The carrying handle of a field instrument ends in an open tube. This part closes it.

- Tube: 18 mm outside, 14 mm bore, cut square.
- A rubber grip, 23 mm outside, is pushed over the tube and ends flush with it. It must not creep off the end.
- Hands and gloves slide over this end, so nothing may catch.
- Rain and hose water must stay out of the tube.
- It isn't meant to come off again.
- 20 a year.

Twenty a year is a short job on a lathe, so the plug is turned from 6061 bar in one piece.

The shank is 13.8 mm in diameter and 10 mm long. In a 14 mm bore that leaves 0.1 mm all round for glue, which both holds the plug and seals the tube. A tapered tip helps it in.

The head is 21 mm in diameter and 3 mm thick. It covers the end of the tube and overlaps the rubber by 1.5 mm, so the grip can't creep off. It also stays 1 mm inside the grip's outside all round, and its outer edge has a 1 mm chamfer, so a glove meets rubber first.

CAD program (CadQuery, mm):

```python
"""Handle plug."""

import cadquery as cq

TUBE_D = 18
TUBE_WALL = 2
GRIP_D = 23
PLUG_HEAD, PLUG_L = 3, 10
LEAD_IN = 0.5


def turned(*outline):
    """A solid of revolution about z, from its (radius, z) outline."""
    return cq.Workplane("XZ").polyline(outline).close().revolve(360, (0, 0), (0, 1))


PLUG_D = TUBE_D - 2 * TUBE_WALL - 0.2
PLUG_OUTLINE = [
    (0, -PLUG_L),
    (PLUG_D / 2 - LEAD_IN, -PLUG_L),
    (PLUG_D / 2, 1.5 - PLUG_L),
    (PLUG_D / 2, 0),
    (GRIP_D / 2 - 1, 0),
    (GRIP_D / 2 - 1, PLUG_HEAD - 1),
    (GRIP_D / 2 - 2, PLUG_HEAD),
    (0, PLUG_HEAD),
]

result = turned(*PLUG_OUTLINE)
```
